Chips falling through a wood moulder's table must be kept off the lift gears, screw, belt and ways by this part, which rides on the height slide and also stays the far end of the motor's two bars against sway. From the spindle's axis at the slide's top face (x right, y back), it surrounds a 104 mm spindle housing and meets M5 threads at (-48, 58), (48, 58), (184, 61) and (12, -65), and two more in the bars' tie at (492, 58) and (508, 58); the way wiper begins at y 83, and table ribs come down to 35 mm above at full lift. The motor's air inlet is centred on (354, -69), 23 mm below, under a 230 mm canopy whose rim is 11 mm above and one of whose 10 mm posts moves between x 269 and 289 at y -4, and up to 14 mm further right as the belt stretches. The motor's plate moves with it: it stands 8 mm above the slide's top from y 43 to 53, and sweeps x 219 to 483. A dam 24 mm high, a part of its own, is welded across the roof at x 138, so that chips leave to the front and the left and none travel along the arm; 1,200 a year.

A roof over the gears and a stay for the motor lie at the same height, so one sheet does both. It is laser cut from 4 mm mild steel, folded once, and zinc plated after the dam is welded on.

- **Roof:** 278 mm wide and 193 deep, with a 108 mm hole that clears the spindle housing by 2 mm all round.
- **Lip:** the rear edge is folded up to 28 mm and keeps chips from the ways. At full lift it still passes 7 mm under the table's ribs.
- **Arm:** it runs 320 mm to the right, to the tie. Lying flat, it is stiff against sway from front to back, and it fits between the motor and its canopy.
- **Window:** the arm is open over 140 mm of its length, for the motor's air and the canopy's post. A chord about 30 mm wide remains on each side and carries the stay's load.

Four screws hold it to the slide and two to the tie, all through 5.5 mm holes.

CAD program (CadQuery, mm):

```python
"""Chip apron. It rides on the slide, below any tool: a roof over gears, screw and belt, with a lip before the ways.

Its arm stays the motor's bars with two chords, and is open between them for the motor's air.
Origin: on the slide's top face, 48 mm to the right of the spindle's axis and 32 mm in front of it."""

import cadquery as cq

CLEARANCE = {4: 4.5, 5: 5.5, 6: 6.6, 8: 9, 10: 11, 12: 13.5}  # ISO 273 holes
SPINDLE_X = -48
SPINDLE_Y = 32
ARM_X = 148
BAR_Y = 107
BAR_FLAT = 11.9
APRON_T = 4
APRON_LEFT = -130
APRON_Y = (-80, 113)
APRON_LIP = 28
STAY_Y = (40, 70)
APRON_BORE, APRON_SCREWS = 108, [(-96, 90), (0, 90), (136, 93), (-36, -33)]
STAY_WINDOW_X = (180, 320)
STAY_CHORD = 30
PLATE_T = 10
TIE_X = 452
TIE_W = 32
LEVER_Y = BAR_Y - BAR_FLAT  # the back of the tie
STAY_HOLES = (-8, 8)


def span(size, middle=0):
    return (middle - size / 2, middle + size / 2)


def prism(workplane, outline, amount):
    """A solid through corners (u, v), or (u, v, radius)."""
    body = workplane.polyline([p[:2] for p in outline]).close().extrude(amount)
    for u, v, r in (p for p in outline if len(p) == 3):
        middle = workplane.plane.toWorldCoords((u, v, amount / 2)).toTuple()
        body = body.edges(cq.selectors.NearestToPointSelector(middle)).fillet(r)
    return body


def bent_angle(foot, leg, t):
    """The section of sheet with one square bend."""
    return [(0, 0, 2 * t), (foot, 0), (foot, t), (t, t, t), (t, leg), (0, leg)]


APRON_HOLES = [*APRON_SCREWS, *[(TIE_X + x, LEVER_Y - PLATE_T / 2) for x in STAY_HOLES]]

(front, back), (near, far), (x0, x1), t = APRON_Y, STAY_Y, span(TIE_W, TIE_X), APRON_T
slope = (near - front) / (x1 - ARM_X)
window = [*[(x, front + STAY_CHORD + slope * (x - ARM_X), 8) for x in STAY_WINDOW_X], *[(x, far - STAY_CHORD, 8) for x in STAY_WINDOW_X[::-1]]]

plate = prism(
    cq.Workplane("XY"),
    [(APRON_LEFT, back - 2 * t), (APRON_LEFT, front, 30), (ARM_X, front, 30), (x1, near, 10), (x1, LEVER_Y + 5, 3),
     (x0, LEVER_Y + 5, 3), (x0, far, 3), (ARM_X, far, 10), (ARM_X, back - 2 * t)],
    t,
)
lip = prism(
    cq.Workplane("YZ", origin=(APRON_LEFT, 0, 0)),
    [(back - p[0], *p[1:]) for p in bent_angle(3 * t, APRON_LIP, t)],
    ARM_X - APRON_LEFT,
)
apron = (
    plate.union(lip)
    .cut(prism(cq.Workplane("XY"), window, t))
    .cut(cq.Workplane("XY").center(SPINDLE_X, SPINDLE_Y).circle(APRON_BORE / 2).extrude(t))
    .cut(cq.Workplane("XY").pushPoints(APRON_HOLES).circle(CLEARANCE[5] / 2).extrude(t))
)

result = apron
```
